Fifty times a year we need a removable cover for the service opening at the rear of a laboratory glove box, to keep hands and dust away from hoses and cables. The opening is 172 mm wide and 360 mm high in a flat acrylic frame, with four M4 threaded holes at ±100 mm across and ±150 mm up from its centre; the frame is set back between two walls 228 mm apart that reach 35 mm further to the rear. Both sides are at room pressure, nothing leans on the cover, and it is wiped with water, detergent or dilute peroxide.

With no pressure and no load, a flat plate is enough. I rout it from 3 mm acrylic sheet, which suits the cleaning agents and expands at the same rate as the acrylic frame behind it.

It measures 222 x 390 mm. That laps the opening by 25 mm at the sides, where the screws are, and by 15 mm at top and bottom. A gap of 3 mm remains to the wall on each side, so the plate can be lifted straight out of its recess without scraping.

The four screw holes are 5 mm for M4 screws. The 0.5 mm of play all round takes up errors between the two hole patterns, so no screw presses sideways on the thin acrylic. The screws sit 11 mm from the side edges.

The part in build123d (millimetres):

```python
"""Bay cover. x runs across and y up; the opening's centre is at x = 0, y = 306."""

from build123d import *

SIDES = -1, 1
ROOF = 520
WALL = 10
ROOM, MIDDLE = 800, 524  # a chamber's inside width and centre
BAY = MIDDLE - ROOM / 2 - WALL
LOCK_FLOOR = 92
TRIM = 3
BAY_Z, BAY_HATCH = (ROOF + LOCK_FLOOR) / 2, (172, 360)
BAY_SCREWS = [(s * 100, BAY_Z + t * 150) for s in SIDES for t in SIDES]


def holes(places, d, depth=None):
    with Locations(*places):
        Hole(d / 2, depth)


w = 2 * BAY - 6
h = BAY_HATCH[1] + 30
t = TRIM
r = 3
centre = (0, BAY_Z)
drilled = [(BAY_SCREWS, 5)]

with BuildPart() as plate:
    with BuildSketch(), Locations(centre):
        RectangleRounded(w, h, r) if r else Rectangle(w, h)
    extrude(amount=t)
    for places, d in drilled:
        holes(places, d)

result = plate.part
```
